The operating console of a warehouse robot has four push buttons, grouped in one opening of its front panel. This part holds them.

- The panel is 2 mm steel sheet. The opening is 94 x 68 mm with 8 mm corners, and its centre is the datum.
- The part is mounted from behind and may reach 10 mm beyond the opening on every side.
- The buttons are 16 mm types with an 18 mm rim. Their nuts behind measure 19 mm across flats.
- People wear work gloves. A hard press is 100 N.
- No fastener may show at the front.
- Production: 200 robots a year, one part each.

With no visible fastener allowed, I bond a flat plate to the panel's back. It measures 106 x 80 mm, so it laps 6 mm behind the opening all round. A press pulls on the bond, but 100 N over about 2090 mm² is only 0.05 MPa.

The plate is 2 mm DC01, cut by laser and powder coated. The buttons' own nuts clamp it, so it needs no threads or bends.

The four holes are 16.3 mm, which lets the buttons drop in after coating. They stand 44 mm apart across and 30 mm apart in height. Between the 18 mm rims that leaves 26 and 12 mm, so a gloved finger meets one button at a time, and the nuts behind have room for a spanner.

The model, in CadQuery:

```python
"""Key plate."""

import cadquery as cq

SHEET = 2
KEYS = (94, 68)
KEY_PITCH = (44, 30)
GLUE_LAP = 6
SIDES = (-1, 1)  # left, right


def key_points():
    return [(a * KEY_PITCH[0] / 2, b * KEY_PITCH[1] / 2) for a in SIDES for b in SIDES]


result = (
    cq.Workplane("XY")
    .box(
        KEYS[0] + 2 * GLUE_LAP,
        KEYS[1] + 2 * GLUE_LAP,
        SHEET,
        centered=(True, True, False),
    )
    .translate((0, 0, -SHEET))
    .edges("|Z")
    .fillet(8)
    .cut(
        cq.Workplane("XY")
        .pushPoints(key_points())
        .circle(16.3 / 2)  # 16 mm push buttons
        .extrude(-SHEET)
    )
)
```
